An 18 kg freezer door stands and turns on this bracket, which also ends its swing at 120°; 2,000 are needed a year. Seen from the hinge axis, the cabinet's front is 33 mm to the rear, and the underside of its floor, on which the bracket lies, has M8 threads 47 mm back at 6 and 66 mm toward the handle side and 64 mm back at 36 mm; a castor's plate begins 76.7 mm back, and the cabinet's side is 29.5 mm outward. A 13.7 mm pin with a 22 mm head below stands on the axis, a bush flange of 28 mm turns on the top face, and a stop block, which lies within 15.2 mm of the shut door's mid-plane, arrives with a radial face 55° outward from straight ahead, bearing from 19 to 36 mm out and over the top 5 mm with 4.5 kN when the handle is pushed with 220 N.

The stop decides the shape. Its edge lies on a line through the axis, so it meets the block's radial face flat: 4,500 N / (17 × 5 mm) = 53 MPa. The edge ends 36 mm out, which is just level with the cabinet's side.

I laser cut the bracket from 6 mm S355. The door's weight alone bends it with 177 N × 47 mm / 585 mm³ = 14 MPa at the first two screws; how far the pin tilts it when the stop bears is to be tested.

The nose has a radius of 17 mm. It carries the whole bush flange and leaves 10 mm of steel round the 14 mm bore. On the handle side the edge starts 20 mm behind the axis, about 6 mm clear of the shut door's block. The rear edge, 76 mm back, just misses the castor's plate. The screw holes are 9 mm. The bracket is tumbled, and zinc plated only after the pin has been welded in, so that the weld is covered too.

CAD program (CadQuery, mm):

```python
"""Bottom bracket."""

import math

import cadquery as cq

PLATE = 6
CLEAR_M8 = 9

SWING = 120
PIN_D = 14
NOSE_R = 17
HINGE_BOLTS = [(-47, -6), (-47, -66), (-64, -36)]
STOP_FACE = (19, 36)
STOP_ANGLE = -65

angle = math.radians(STOP_ANGLE + SWING)
tip = (STOP_FACE[1] * math.cos(angle), STOP_FACE[1] * math.sin(angle))

leaf = (
    cq.Workplane("XY")
    .polyline([(-76, -86), (-30, -86), (-20, -14), (0, 0), tip, (-76, tip[1])])
    .close()
    .extrude(PLATE)
    .edges("|Z")
    .filter(lambda e: e.Center().x < -NOSE_R)
    .fillet(4)
)
nose = cq.Workplane("XY").circle(NOSE_R).extrude(PLATE)

bracket = (
    leaf.union(nose)
    .faces(">Z")
    .workplane(origin=(0, 0, PLATE))
    .pushPoints(HINGE_BOLTS)
    .hole(CLEAR_M8)
    .faces(">Z")
    .workplane(origin=(0, 0, PLATE))
    .hole(PIN_D)
)

result = bracket
```
